Beside a robot arm, cases of up to 340 × 220 × 130 mm and 3 kg are let go on a slope and must slide by themselves into a known corner, where the arm picks them up again. This part is the surface they slide on. It lies on a steel plate tilted 45°, 110 mm across the slope, 160 mm along it and 8 mm thick, with four 7 mm holes, 84 mm apart across the slope and 124 mm along it. Seen square-on with the low side at the bottom, the corner must lie 135 mm below the middle of those holes and 17 mm to the right. People lean on it with up to 300 N straight down. It works indoors, with constant rubbing by plastic cases; yearly need 1,000.

Paint would wear off where cases rub, so the tray is bare stainless sheet, polished to keep friction low. On a 45° slope with the corner lowest, a case slides along a lip into the corner as long as friction stays under 0.41.

The floor is a 275 mm square standing on its corner. Two lips, folded up along the lower edges, rise 42 mm above it. They stop short of each other, which leaves the corner open and lets both be folded from one flat blank. The top corner is cut off. Four 6 mm holes take pressed-in studs for the plate below. Seen with the low side at the bottom, the lower left hole ends only 4.4 mm from the bend of its lip, where two thicknesses and the radius, 7.5 mm, are usual. Folding would pull it oval and spoil the stud's grip, so it is cut at 4 mm in the blank, and drilled and reamed to 6 mm after folding. People lean on the cut edges, and square ones could cut a hand, so those of the floor's outline and the lips are broken by 0.5 mm before polishing. The stud holes stay sharp, as the studs grip in the metal at their edges.

Thickness follows from the lean. Of 300 N, 212 N act square to the sheet. A right-angled corner widens twice as fast as the lever grows, so the stress is 3 × 212 / t²: 102 MPa at 2.5 mm. At 1.5 mm it would be 283, above the yield of about 205. Where the sheet bends over the plate's edge the stress is higher, so a lean on the free corners is to be tested.

The part in FreeCAD (millimetres):

```python
"""Tray. The origin is the middle of the square floor's underside, with Z toward the cases, and the lowest corner points to +X +Y.
TRAY_PLACE sets it on the plate, where the middle of the four holes is the origin and Y points down the slope."""

import FreeCAD as App
import Part
from FreeCAD import Vector

TRAY_PLATE = (110, 160, 8)
TRAY_STUDS = (84, 124)
TRAY, TRAY_SHEET, TRAY_LIP, TRAY_CUT, TRAY_AT = 275, 2.5, 42, 130, (-17, -63)
TRAY_RELIEF, TRAY_CORNER, EDGE_BREAK = 6, 5, 0.5


def grid(pitch_x, pitch_y, z=0):
    return [Vector(x * pitch_x / 2, y * pitch_y / 2, z) for x in (-1, 1) for y in (-1, 1)]


TRAY_PLACE = App.Placement(Vector(*TRAY_AT, TRAY_PLATE[2]), App.Rotation(Vector(0, 0, 1), 45))


def tray_floor():
    """The flat floor without its lips: a square with its top corner cut off, its lowest corner trimmed and four holes for the studs."""
    half = TRAY / 2
    points = [(half, -half), (half, half - TRAY_RELIEF), (half - TRAY_RELIEF, half), (-half, half), (-half, TRAY_CUT * 0.7 - half), (TRAY_CUT * 0.7 - half, -half)]
    floor = Part.Face(Part.makePolygon([Vector(x, y, 0) for x, y in points + points[:1]]))
    holes = []
    for at in grid(*TRAY_STUDS, TRAY_PLATE[2]):
        center = TRAY_PLACE.inverse().multVec(at)
        holes.append(Part.Face(Part.Wire(Part.makeCircle(3, center))))  # the one close to a lip is cut at 4 mm in the blank, and drilled and reamed after folding
    return floor.cut(holes).Faces[0]


def bent_leg(y, z, thickness, drop, plane):
    """The section of a lip that leaves the floor at y and turns toward the plane's -Y, with an inside radius of one thickness. z is the floor's face on that side.
The tray's plane has its Y pointing down, so the lip stands up from the floor's top face."""
    center = Vector(y, z - thickness, 0)
    outer = Part.makeCircle(2 * thickness, center, Vector(0, 0, 1), 0, 90)
    inner = Part.makeCircle(thickness, center, Vector(0, 0, 1), 0, 90)
    root = Part.makeLine(Vector(y, z + thickness, 0), Vector(y, z, 0))
    straight = Part.makePolygon([
        Vector(y + thickness, z - thickness, 0),
        Vector(y + thickness, z - drop, 0),
        Vector(y + 2 * thickness, z - drop, 0),
        Vector(y + 2 * thickness, z - thickness, 0),
    ])
    leg = Part.Face(Part.Wire([outer, root, inner] + straight.Edges))
    return leg.transformed(plane.toMatrix())


tray = tray_floor().extrude(Vector(0, 0, TRAY_SHEET))
# The floor's three upper edges are broken, and then the short one at the open corner, a little narrower so that it meets the broken ends of the lips.
tray = tray.makeChamfer(EDGE_BREAK, [e for e in tray.Edges if e.BoundBox.ZLength < 0.01 and e.CenterOfMass.x + e.CenterOfMass.y < -1])
for z, way in ((EDGE_BREAK, -1), (TRAY_SHEET - EDGE_BREAK, 1)):
    x, y = TRAY / 2 + 1, TRAY / 2 - TRAY_RELIEF - 1
    corner = [Vector(x, y + 1, z - way), Vector(x, y - 1, z + way), Vector(x, y + 1, z + way)]
    wedge = Part.Face(Part.makePolygon(corner + corner[:1]))
    tray = tray.cut(wedge.extrude(Vector(-TRAY_RELIEF - 2, TRAY_RELIEF + 2, 0)))

plane = App.Placement(Vector(-TRAY / 2, 0, TRAY_SHEET), App.Rotation(Vector(0, 1, 0), Vector(0, 0, -1), Vector(-1, 0, 0), "XYZ"))
lip = bent_leg(TRAY / 2, 0, TRAY_SHEET, TRAY_LIP, plane).extrude(Vector(TRAY - TRAY_RELIEF, 0, 0))
top = TRAY_SHEET + TRAY_LIP
lip = lip.makeFillet(TRAY_CORNER, [e for e in lip.Edges if e.CenterOfMass.z > top - 0.01 and e.BoundBox.XLength < 0.01])
lip = lip.makeChamfer(EDGE_BREAK, [e for e in lip.Edges if e.CenterOfMass.z > top - 0.01 and e.BoundBox.YLength < 0.01])  # it runs on round the corners and down both ends
tray = tray.fuse([lip, lip.mirror(Vector(0, 0, 0), Vector(1, -1, 0))]).removeSplitter()

result = tray
Part.show(result)
```
